Four panel leads leave an outdoor inverter side by side through its end wall. This part seals them there and passes their pull to the wall. Depths run from the rim, the rest from the wall's outer face, in mm.

- The wall is 10.5 thick. Its notch, open to the rim, is 42 wide, 12.5 deep, with corners of 5 and sides leaning in 3°.
- A keyway round the notch is 46.5 wide at the rim, 17 deep, with corners of 6. Along the leads it is 3.6 wide at the rim, centred 4 inside; its two faces lean in 1.5° each, which leaves 2.7 at its floor.
- A flat cover closes the rim. Its sealing cord crosses 8.5 inside, in a groove 2.5 x 1.5.
- The leads are 5.7 across, 10 apart and 5.5 deep. Each carries a brass ferrule, 8 across, from 6 inside to 2 outside.
- Solder terminals stand 24 inside.
- 100 N pull and 0.35 N m twist on any lead; leads get bent sideways.
- IP67, -40 to 65 °C, sunlight.
- 400,000 a year.

Four leads only 10 mm apart leave no room for separate glands, so one block of EPDM is moulded straight over jackets and ferrules. No gap is left along the leads, and EPDM stands weather and cold.

A 3.6 mm tongue fills the keyway and carries the pull. About 250 mm² of it bears on the wall, so 100 N gives 100 / 250 = 0.4 MPa. The ferrules reach through the tongue's plane, which keeps the path of the force short. Their waists are hexagonal, with sides of 3.77 mm over a length of 4.8, but this shape alone doesn't hold the twist: half of each flat would press on the rubber with 350 / (6 x 4.8 x 3.77² / 8) = 6.8 MPa, and the corners, only 0.5 mm prouder than the flats, would slip round in it. So the crimped ferrules must be coated with a rubber-to-metal bonding agent before moulding. The rubber then takes the twist in shear, with no more than 350 / (2π x 3.27² x 8) = 0.65 MPa even if a ferrule were as slim as its flats all along; such a bond bears several times that.

The neck is 0.6 mm larger than the notch at each side and below. It wedges in, and the cover presses on it. The cord's groove continues across its top and clears the ferrules by 1.25 mm.

A flange on either side of the wall locates the block. Outside, a nose 41 x 10.5 mm guides the leads to 9.5 mm from the wall. A groove 0.8 mm deep round its root lets it flex, bridged by three ribs on each flat side.

CAD program (FreeCAD, mm):

```python
"""DC grommet."""

import FreeCAD as App
import Part
from FreeCAD import Vector
from math import cos, pi, radians, sin, sqrt, tan

DRAFT = 1.5
CORE_DRAFT = 3
RIM = 10.5
SEAL_INSET = 8.5
GROOVE_WIDTH = 2.5
GROOVE_DEPTH = 1.5
DC_CABLE, DC_Z, DC_DEPTH, DC_PITCH = 5.7, 50, 5.5, 10  # H1Z2Z2-K 4 mm2; the grommet takes 5.4 to 6.1
DC_ROWS = [DC_Z + (k - 1.5) * DC_PITCH for k in range(4)]
DC_BORES = [(z - DC_Z, -DC_DEPTH) for z in DC_ROWS]
DC_FLANGE = (46, 14.5, 6)
DC_NOTCH = (42, 12.5, 5)
DC_KEYWAY = (46.5, 17, 6)
DC_FLANGE_THICK, DC_NOSE, DC_NOSE_WIDTH, DC_NOSE_HIGH = 3.5, 9.5, 41, 10.5
FLEX_GROOVE, FLEX_DEPTH, FLEX_RIB, FLEX_RIBS, FLEX_PITCH = 1.5, 0.8, 1.2, 3, 13
LIP_THICK = 2
LIP_PLAY = 0.5
GROMMET_SQUEEZE = 0.6
KEYWAY_INSET = 4
KEYWAY_WIDTH = 3.6
LIP_FACE = -RIM - LIP_PLAY - LIP_THICK
# cable, outside, inside, crimped, length: the tube as sawn, and its bore as crimped
DC_FERRULE = (DC_CABLE, 8, 6.4, 4.9, 8)
FERRULE_BACK = -6
FERRULE_BELL = 0.8
FERRULE_RAMP = 0.8
LEAD_IN_MOULD = 80
FIT = 0.2


def lean(length, angle=DRAFT):
    return length * tan(radians(angle))


def u_outline(z, width, depth, corner):
    """A U-shaped face at height z, open side up at y = 0, with its two lower corners rounded."""
    foot = width / 2 - lean(depth, CORE_DRAFT)
    slope = radians(CORE_DRAFT)
    half = (pi / 2 - slope) / 2  # half the angle that a corner's arc turns through
    setback = corner * tan(half)
    x, y = foot - setback, -depth + corner  # centre of the right corner
    side = (foot + setback * sin(slope), -depth + setback * cos(slope))
    middle = (x + corner * sin(half), y - corner * cos(half))
    points = [(-width / 2, 0), (-side[0], side[1]), (-middle[0], middle[1]), (-x, -depth),
              (x, -depth), middle, side, (width / 2, 0)]
    p = [Vector(px, py, z) for px, py in points]
    return Part.Face(Part.Wire([
        Part.LineSegment(p[0], p[1]).toShape(),
        Part.Arc(p[1], p[2], p[3]).toShape(),
        Part.LineSegment(p[3], p[4]).toShape(),
        Part.Arc(p[4], p[5], p[6]).toShape(),
        Part.LineSegment(p[6], p[7]).toShape(),
        Part.LineSegment(p[7], p[0]).toShape(),
    ]))


def slot(z, width, high):
    """A slot-shaped face at height z, centred on the row of bores."""
    r = high / 2
    x = width / 2 - r
    y = -DC_DEPTH
    a, b = Vector(-x, y - r, z), Vector(x, y - r, z)
    c, d = Vector(x, y + r, z), Vector(-x, y + r, z)
    return Part.Face(Part.Wire([
        Part.LineSegment(a, b).toShape(),
        Part.Arc(b, Vector(x + r, y, z), c).toShape(),
        Part.LineSegment(c, d).toShape(),
        Part.Arc(d, Vector(-x - r, y, z), a).toShape(),
    ]))


def keyway(size):
    """The tongue, which fills the keyway round the notch."""
    width, depth, corner = size
    blank = u_outline(-KEYWAY_INSET - KEYWAY_WIDTH, width, depth, corner).extrude(Vector(0, 0, 2 * KEYWAY_WIDTH))
    # The wedge narrows with depth, and overshoots the blank by 1 at top and bottom
    top = KEYWAY_WIDTH / 2 + lean(1)
    bottom = KEYWAY_WIDTH / 2 - lean(depth + 1)
    section = [(1, -top), (1, top), (-depth - 1, bottom), (-depth - 1, -bottom), (1, -top)]
    wedge = Part.Face(Part.makePolygon([Vector(-width, y, z - KEYWAY_INSET) for y, z in section]))
    return blank.common(wedge.extrude(Vector(2 * width, 0, 0)))


def ferrule_waist(length):
    """Where a ferrule's crimp begins to close, is closed, begins to open, and is open again."""
    return FERRULE_BELL, FERRULE_BELL + FERRULE_RAMP, length - FERRULE_BELL - FERRULE_RAMP, length - FERRULE_BELL


def ferrule_outside(size):
    """A hexagonal waist between two round ends; it holds as much metal as the tube did."""
    cable, outside, inside, crimped, length = size
    flat = sqrt(pi * (outside ** 2 - inside ** 2 + crimped ** 2) / (8 * sqrt(3)))
    body = Part.makeCylinder(outside / 2, length)
    points = [Vector(x, -outside / 2, z)
              for x, z in zip((outside / 2 + FIT, flat, flat, outside / 2 + FIT), ferrule_waist(length))]
    die = Part.Face(Part.makePolygon(points + points[:1])).extrude(Vector(0, outside, 0))
    return body.cut([die.rotated(Vector(0, 0, 0), Vector(0, 0, 1), 30 + 60 * k) for k in range(6)])


def anchored_leads(size, bores):
    """Jackets with their ferrules, as they lie in a grommet's mould."""
    ferrule = ferrule_outside(size)
    leads = []
    for x, y in bores:
        jacket = Part.makeCylinder(size[0] / 2, LEAD_IN_MOULD, Vector(x, y, -LEAD_IN_MOULD / 2))
        leads.append(jacket.fuse(ferrule.translated(Vector(x, y, FERRULE_BACK))).removeSplitter())
    return leads


def grommet(notch, tongue, flange, thick, nose):
    """A neck with a tongue, which wedges into the notch between two flanges; the rim seal crosses its flat top."""
    width, depth, corner = notch
    body = u_outline(0, *flange).extrude(Vector(0, 0, thick))
    rim = [e for e in body.Edges if e.CenterOfMass.z > thick - 0.01 and e.CenterOfMass.y < -0.01]
    body = body.makeFillet(1.2, rim)
    neck = u_outline(LIP_FACE, width + 2 * GROMMET_SQUEEZE, depth + GROMMET_SQUEEZE, corner + GROMMET_SQUEEZE)
    neck = neck.extrude(Vector(0, 0, -LIP_FACE))
    lip = u_outline(LIP_FACE, *flange).extrude(Vector(0, 0, LIP_THICK))
    body = body.multiFuse([neck, lip, keyway(tongue), nose]).removeSplitter()
    seal = Part.makeBox(flange[0], 2 * GROOVE_DEPTH, GROOVE_WIDTH,
                        Vector(-flange[0] / 2, -GROOVE_DEPTH, -SEAL_INSET - GROOVE_WIDTH / 2))
    return body.cut(seal)


nose = slot(0, DC_NOSE_WIDTH, DC_NOSE_HIGH).extrude(Vector(0, 0, DC_NOSE))
nose = nose.makeFillet(1.5, [e for e in nose.Edges if e.CenterOfMass.z > DC_NOSE - 0.01])
# A groove round its root lets it flex; ribs bridge the groove
groove = slot(DC_FLANGE_THICK, DC_NOSE_WIDTH, DC_NOSE_HIGH).extrude(Vector(0, 0, FLEX_GROOVE))
core = slot(DC_FLANGE_THICK, DC_NOSE_WIDTH - 2 * FLEX_DEPTH, DC_NOSE_HIGH - 2 * FLEX_DEPTH)
groove = groove.cut(core.extrude(Vector(0, 0, FLEX_GROOVE)))
for k in range(FLEX_RIBS):
    x = (k - (FLEX_RIBS - 1) / 2) * FLEX_PITCH
    groove = groove.cut(Part.makeBox(FLEX_RIB, DC_NOSE_HIGH, FLEX_GROOVE,
                                     Vector(x - FLEX_RIB / 2, -DC_DEPTH - DC_NOSE_HIGH / 2, DC_FLANGE_THICK)))
nose = nose.cut(groove)

body = grommet(DC_NOTCH, DC_KEYWAY, DC_FLANGE, DC_FLANGE_THICK, nose)
body = body.cut(anchored_leads(DC_FERRULE, DC_BORES))

result = body.removeSplitter()
Part.show(result)
```
